An idler pulley turns on a fixed 12 mm axle on two ball bearings, 12 × 24 × 6 mm. A circlip on the axle keeps them on, but its groove starts 4.5 mm outside the outer bearing's face. Fill that distance, and shield the bearings from splashes while you're there.

Everything counts from that bearing face, outward. The bearing's inner ring is 15.8 mm across and stands still; the outer ring turns with the pulley. A circlip in the pulley's 24 mm bore reaches 1.25 mm out, and its lugs come in to a radius of 8.2 mm. The pulley's bore ends at 3.5 mm. The part carries only light thrust from the belt's drift. It lives in damp air, and 400 are needed a year.

The gap fixes the length at 4.5 mm. The rest is a small stepped ring, turned and parted from 304 bar because of the damp.

The end at the bearing is 15 mm across. It presses only on the still inner ring and passes the circlip's lugs with 0.7 mm to spare.

From 2 mm outward the ring widens to a 22 mm brim, 2.5 mm thick. The brim starts 0.75 mm beyond the turning circlip and dips 1.5 mm into the pulley's bore. Splashes then find only a 1 mm gap round its edge, and nothing rubs. The 12.2 mm bore slides over the axle by hand, so the bearings can be changed without a puller for this part.

The model, in CadQuery:

```python
"""Distance ring."""

import cadquery as cq

COLLAR_D = 15
DISTANCE_L = 4.5
DISTANCE_BORE = 12.2
SHIELD_D, SHIELD_T = 22, 2.5  # the distance ring's brim covers the bearings

ring = (
    cq.Workplane("XY")
    .circle(COLLAR_D / 2)
    .extrude(DISTANCE_L)
    .union(
        cq.Workplane("XY", origin=(0, 0, DISTANCE_L))
        .circle(SHIELD_D / 2)
        .extrude(-SHIELD_T)
    )
    .faces(">Z")
    .workplane(origin=(0, 0, DISTANCE_L))
    .hole(DISTANCE_BORE)
)

result = ring
```
